The harness of a worn lifting frame is sewn to a 3 mm cloth back pad, and two M4 button-head screws, 34 mm apart, hold each row of that pad to the frame. This part lies between the screw heads and the cloth, on the side toward the wearer's back, and keeps the heads from tearing through when the harness pulls away from the frame with up to 300 N on one row. It may cover 70 by 40 mm and be 2 mm thick; it meets sweat, and 300 are needed a year.

Under a bare M4 head, 150 N would press on some 30 mm² of cloth, or 5 MPa. A plate 56 by 24 mm spreads the row's 300 N over about 1,270 mm², which is 0.24 MPa.

Laser-cut 5052-H32 sheet of 1.21 mm is enough. With the load spread along the plate, the bending moment midway between the screws is 450 N·mm, and 450 / 5.9 mm³ gives 77 MPa. A thicker plate would only be felt through the clothes.

The holes are 4.5 mm, 34 mm apart, and the plate runs on 11 mm beyond each. Corners of 7 mm radius keep it from digging into cloth or back. It is anodised against sweat.

The part in FreeCAD (millimetres):

```python
"""Pad plate. Spreads the pull of the harness round one row of the back pad's screws"""

import FreeCAD as App
import Part
from FreeCAD import Vector

Y = Vector(0, 1, 0)
BOTH = (-1, 1)
CLEAR = {2.5: 2.9, 3: 3.4, 4: 4.5, 5: 5.5, 6: 6.6, 8: 9}
LID_T = 1.21
BACK_SCREW = 17

part = Part.makeBox(56, LID_T, 24, Vector(-28, 0, -12))
part = part.makeFillet(7, [e for e in part.Edges if e.BoundBox.YLength > LID_T / 2])
for s in BOTH:
    part = part.cut(Part.makeCylinder(CLEAR[4] / 2, LID_T + 2, Vector(s * BACK_SCREW, -1, 0), Y))

result = part
Part.show(result)
```
